This door shuts the tail of a drone's battery bay and keeps the 6.5 kg pack in. Seen from behind, x is from the opening's middle and heights are from the floor.

- Opening: 150 mm wide. The roof's edge hangs down to 124.8.
- Hinge on the left: 3.2 mm rivets at x −71.4, heights 22, 62 and 102.
- Latch: 20 mm barrel at x 55, height 79.5, with M3 screws 15 mm above and below.
- The pack's handle bears on two 12.7 mm rubber bumpers stuck to the door at x ±58, height 39.5.
- Two 8.5 mm battery leads leave at x ±8, height 101.5, and stay on the pack.
- With the drone stood on its tail, the pack pushes with 64 N.
- The pack needs cooling air. 300 a year.

One flat sheet does all this, so the door is cut by laser from 1.5 mm 6061-T6, then tumbled, since bare hands use it, and anodised.

It is 161 mm wide and overlaps each post by 5.5 mm. Its top, at 124, clears the roof's edge.

The leads stay on the pack, so a closed hole would have to be threaded at every change. Instead a notch 38 mm wide is open at the top, and its floor at 91.5 lies below the leads. The leads are lifted while the door swings shut, then laid into the notch. Bare 1.5 mm metal, even when tumbled, can chafe through the leads' insulation in flight and short the pack. So a rubber edge strip for 1.5 mm sheet, 2 mm thick, is glued round the notch after anodising. It leaves 34 mm for leads that span 24.5, and raises the notch's floor to 93.5, still under the leads' lower side at 97.25.

Slanted slots let air through, but only within 40 mm of the middle and below the notch. Outside that the sheet stays whole for bumpers, hinge and latch. The bumpers sit near the edges, so little bending results: 32 N × 40 mm up to the latch, on a strip 40 mm wide less the latch's 20.4 mm hole, is about 174 MPa against 276 at yield.

The model, in CadQuery:

```python
"""Bay door. Seen from behind, so that x is the product's -x; y is measured from the floor."""

import math
import cadquery as cq

M3_CLEAR = 3.4
RIVET_HOLE = 3.3
ARM_Z = 520
PLATE_T = 1.5
CLAMP_H = 21
BOTTOM_Z = ARM_Z - CLAMP_H - PLATE_T
BAY_X = 95
BAY_Y = 127
BAY_CORNER = 11
HANGER_L = 35
SHEET_T = 1.5
ROOF_Z, FLOOR_Z = BOTTOM_Z - HANGER_L, 321  # top of the roof, underside of the floor
BAY_H = ROOF_Z - FLOOR_Z - 2 * SHEET_T
END_SLOTS = (-1.1, 19, 11, [(3, 21, 60, 97, 107, 124), (3, 21, 44, 78, 107, 124)])  # lean, pitch, width, heights of the breaks
DOOR_HALF = 80.5
DOOR_Z = (323, 446.5)
DOOR_SLOTS = 40
DOOR_NOTCH = (38, 414)
LEAF_HOLE = 12
LEAF_PITCH = 40
LEAF_ROLL = (4.5, 20)
DOOR_AXIS = (BAY_X - BAY_CORNER - SHEET_T + LEAF_ROLL[0] / 2 * (math.sqrt(2) - 1), BAY_Y + SHEET_T + LEAF_ROLL[0] / 2, sum(DOOR_Z) / 2)  # one leaf lies on the door, one on the post's bevel
LATCH = (-55, 402)
LATCH_D = 20
LATCH_SCREW = 15
LEAF_HOLES = [-LEAF_PITCH, 0, LEAF_PITCH]


def slanted_slots(half, lean, pitch, width, breaks):
    """Rows of slanted slots over a panel; neighbouring rows break at different heights."""
    bands = [[(low + 2, high - 2) for low, high in zip(row, row[1:])] for row in breaks]
    slots = cq.Workplane("XY")
    for k in range(-14, 15):
        for low, high in bands[k % len(bands)]:
            a, b = (k * pitch + lean * (z - BAY_H / 2) for z in (low, high))
            if min(abs(a), abs(b)) < half - width:
                slots = slots.polyline(
                    [(a - width / 2, low), (a + width / 2, low), (b + width / 2, high), (b - width / 2, high)]
                ).close()
    return slots.extrude(SHEET_T)


deck = FLOOR_Z + SHEET_T
(low, top), notch = (z - deck for z in DOOR_Z), DOOR_NOTCH[1] - deck

window = cq.Workplane("XY").rect(2 * DOOR_SLOTS, 2 * notch - 12).extrude(SHEET_T)
slots = (
    slanted_slots(DOOR_SLOTS, *END_SLOTS)
    .intersect(window)
    .solids()
    .filter(lambda slot: slot.Volume() > 60 * SHEET_T)
)

# the leads' notch; a rubber edge strip, 2 thick, is glued round it
leads = (
    cq.Workplane("XY")
    .moveTo(0, top)
    .rect(DOOR_NOTCH[0], 2 * (top - notch))
    .extrude(SHEET_T)
    .edges("|Z")
    .fillet(6)
)

latch_x, latch_y = -LATCH[0], LATCH[1] - deck
door = (
    cq.Workplane("XY")
    .moveTo(0, (low + top) / 2)
    .rect(2 * DOOR_HALF, top - low)
    .extrude(SHEET_T)
    .edges("|Z")
    .fillet(2)
    .cut(slots)
    .cut(leads)
    .pushPoints([(latch_x, latch_y)])
    .circle(LATCH_D / 2 + 0.2)
    .cutBlind(SHEET_T)
    .pushPoints([(latch_x, latch_y + LATCH_SCREW), (latch_x, latch_y - LATCH_SCREW)])
    .circle(M3_CLEAR / 2)
    .cutBlind(SHEET_T)
    .pushPoints([(LEAF_HOLE - DOOR_AXIS[0], DOOR_AXIS[2] + z - deck) for z in LEAF_HOLES])
    .circle(RIVET_HOLE / 2)
    .cutBlind(SHEET_T)
)

result = door
```
